We need the pressure tube of a single-acting lift cylinder, 150 a year. It stands upright and holds oil at up to 180 bar.

Heights are from the tube's foot. Below it comes a steel base of 70 mm diameter, whose 59.6 mm spigot enters the tube by 8. At the top, a threaded steel collar with a socket 69.5 in bore and 20 deep sits over the tube, whose end is at 959. The collar must run true with the bore, because it carries the rod's seals. Base and collar are joined to the tube for good and must be tight. A clamp with a 70 mm bore grips it from 790 to 810.

Inside, an iron guide of 59.7 diameter and 50 length slides on the foot of the 50 mm ram. At full stroke it runs 22 mm past the tube's upper end and comes back in. There the whole bore area's thrust pulls on the tube.

Guide and clamp leave a tube of 60 bore and 70 outside. It is honed S355 tube, which welds well, so only the ends need turning. At 18 MPa the inner wall sees 18 x (70^2 + 60^2) / (70^2 - 60^2) = 118 MPa, a third of yield. At the end of the stroke, 50.9 kN on 1,021 mm2 adds 50 MPa of pull.

The foot is faced square and chamfered 3 mm for the weld to the base. At the top, a register of 69.46 is turned with the bore running true, so the collar centres on the bore and not on the tube's rolled outside. The bore opens to 62 over the last 3 mm. This lead-in takes the guide when it is put in from above.

The model, in CadQuery:

```python
"""Cylinder barrel. Both ends are faced square: the foot has a weld chamfer, the top a register for the collar and a lead-in for the guide."""

import cadquery as cq

LEG_TOP = 76
FOOT_TIE = 20
FOOT_TIE_TOP = LEG_TOP + FOOT_TIE
BARREL, BARREL_BORE = 70, 60
BASE_HEIGHT = 44
GLAND_TOP = 1181
GLAND_HEAD = 30
COLLAR_LENGTH = 72
COLLAR_SOCKET = 20
REGISTER = 69.5  # the collar's seat on the barrel
COLLAR_FOOT = GLAND_TOP - GLAND_HEAD - COLLAR_LENGTH
BARREL_Z = (FOOT_TIE_TOP + BASE_HEIGHT, COLLAR_FOOT + COLLAR_SOCKET)


def turned(profile):
    """Revolves (diameter, height) points about the Z axis."""
    return cq.Workplane("XZ").polyline([(d / 2, z) for d, z in profile]).close().revolve(360, (0, 0, 0), (0, 1, 0))


def barrel_profile():
    top, seat = BARREL_Z[1] - BARREL_Z[0], REGISTER - 0.04
    return [
        (BARREL_BORE, 0),
        (BARREL - 6, 0),
        (BARREL, 3),
        (BARREL, top - COLLAR_SOCKET - 3),
        (seat, top - COLLAR_SOCKET - 2),
        (seat, top - 1),
        (seat - 2, top),
        (BARREL_BORE + 2, top),
        (BARREL_BORE, top - 3),
    ]


result = turned(barrel_profile())
```
